A small roller pushes a coated steel tape in and out by friction alone. This part is the roller's tread.

- Hub: 14 mm in diameter, 8 mm wide, of metal.
- The tape's underside should run 9.55 mm above the roller's axis when pressed; its guides are set to that height.
- The tape is bowed across its width, radius 15 mm, with the crown of the bow on the tread.
- Pressing force: 25 N, falling to just under 20 N with the tape right out.
- Drive: up to 12 N along the tape, in both directions, at 100 mm/s.
- Fixed parts stand 10.5 mm from the axis.
- Dry indoor use; 2 needed a year.

To pass 12 N with 20 N of pressure, the tread needs a friction of 0.6 on coated steel. Bare metal or hard plastic won't give that, so I use NBR rubber, glued to the hub.

The outside diameter is 20 mm, which gives a wall of 3 mm. The tape at 9.55 mm then squeezes it by 0.45, about a seventh of the wall. The bowed tape sinks in and touches over a patch instead of at a point. Half a millimetre stays free to the fixed parts.

An uneven wall would lift and drop the tape at every turn. Moulding a ring for two a year makes no sense, so oversize tube is drawn onto a mandrel, trued to an even wall and sliced to 8 mm.

The model, in build123d:

```python
"""Tyre."""

from build123d import *

TYRE_D = 20
TYRE_BORE = 14
TYRE_W = 8


def half_section(steps, bore=0):
    """Half of a turned piece from its (diameter, from, to), for a revolve about z."""
    corners = [corner for d, z0, z1 in steps for corner in ((d / 2, z0), (d / 2, z1))]
    with BuildSketch(Plane.XZ, mode=Mode.PRIVATE) as half:
        Polygon((bore / 2, steps[0][1]), *corners, (bore / 2, steps[-1][2]), align=None)
    return half.sketch


with BuildPart() as tyre:
    revolve(half_section([(TYRE_D, 0, TYRE_W)], TYRE_BORE), Axis.Z)

result = tyre.part
```
